A sample plate is lowered by hand into its place and must then stay pressed against two front stops and down into its seats. Two springs behind each plate do this, with about 1 N each, so that the plate lifts out easily. They should also guide it down.

Measure from the spring's M3 screw hole on the deck. The plate's rear skirt edge runs 13.3 mm in front, its top 2.9 mm above the deck. Above the skirt the plate's wall steps forward by 1.9 mm. Behind the hole, a rim begins after 4.5 mm. Height is free up to 44 mm.

Plates vary by a few tenths of a millimetre. Buffers may splash. 800 springs a year.

A short straight blade would be stiff, and its force would change a lot between plates. I fold the blade into a hairpin: up 30 mm from the foot, over a 4.5 mm bow, and down again towards the plate. Both legs bend, which gives a little over 1 mm of movement per newton with strip 0.4 mm thick and 10 mm wide.

The long front leg leans forward as it descends and leads the plate in. At its lower end the strip turns back by 20 degrees from upright. This tail lies on the skirt's upper edge, so it pushes forward and down at once.

Formed so that its tail just touches the skirt of a fitted plate, the spring would press with nothing. I therefore form the tail 1.2 mm further forward. A fitted plate pushes it back by that much, which gives about 1 N. The model shows the spring free, as it is formed.

Hard 301 stainless keeps its spring and resists the buffers. The blank is laser-cut and formed over a mandrel with 2 mm bends, so no press tool is needed.

The model, in CadQuery:

```python
"""Plate spring. A soft hairpin. Its long leg leads a plate down; its tail lies on the edge of the skirt, and presses that forward and down with about 1 N. Its origin is the screw hole. Drawn free, as it is formed; a fitted plate pushes its tail back by 1.2."""

import math
import cadquery as cq

FOOT_H = 20
BASE_T = 4
BASE_TOP = FOOT_H + BASE_T
PLATE = (127.76, 85.48)
BAY_Y = 113.5
DECK_T = 6
DECK_TOP = BASE_TOP + DECK_T
CUP_Z = 32.4
PLATE_Z, SKIRT_H = CUP_Z - 2, 2.5  # the wells sit in the cups, with the skirt clear of the deck
SPRING_Y = 169.5
LEAF_SPRING_T = 0.4
LEAF_SPRING_W = 10
HAIRPIN, TAIL_ANGLE = (4.5, 30), 20  # width and height of the plate spring's bow, and the lean of its tail
TAIL_SET = 1.2  # the free tail stands this far in front of where a fitted plate holds it, for about 1 N
THREADS = {2.5: (0.45, 2.05, 2.9), 3: (0.5, 2.5, 3.4), 4: (0.7, 3.3, 4.5), 5: (0.8, 4.2, 5.5)}  # pitch, tap drill, clearance hole
BEND_R = 2  # at the middle of the leaf


t, (wide, high), back, lean = LEAF_SPRING_T, HAIRPIN, -5, math.radians(TAIL_ANGLE)
skirt = cq.Vector(BAY_Y + PLATE[1] / 2 - SPRING_Y, PLATE_Z + SKIRT_H - DECK_TOP)
tail, touch = cq.Vector(math.sin(lean), -math.cos(lean)), skirt + cq.Vector(math.cos(lean), math.sin(lean)) * (t / 2)
free = touch - cq.Vector(TAIL_SET, 0)

# the middle line of the leaf, and its two sides with mitred corners
path = [
    cq.Vector(3.5, t / 2),
    cq.Vector(back, t / 2),
    cq.Vector(back, high),
    cq.Vector(back - wide, high),
    free - tail * 3,
    free + tail * 2,
]
runs = [(b - a).normalized() for a, b in zip(path, path[1:])]
normals = [cq.Vector(-d.y, d.x) for d in runs]
mitres = [(m + n) * (1 / (1 + m.dot(n))) for m, n in zip(normals[:1] + normals, normals + normals[-1:])]
left = [p + m * (t / 2) for p, m in zip(path, mitres)]
right = [p - m * (t / 2) for p, m in zip(path, mitres)]

spring = (
    cq.Workplane("YZ")
    .workplane(offset=-LEAF_SPRING_W / 2)
    .polyline(left + right[::-1])
    .close()
    .extrude(LEAF_SPRING_W)
)

# the first bend turns right, the others left
inner = right[1:2] + left[2:5]
outer = left[1:2] + right[2:5]
for corners, radius in ((inner, BEND_R - t / 2), (outer, BEND_R + t / 2)):
    for p in corners:
        spring = spring.edges(cq.selectors.NearestToPointSelector((0, p.x, p.y))).fillet(radius)

result = spring.cut(cq.Workplane("XY").circle(THREADS[3][2] / 2).extrude(t))
```
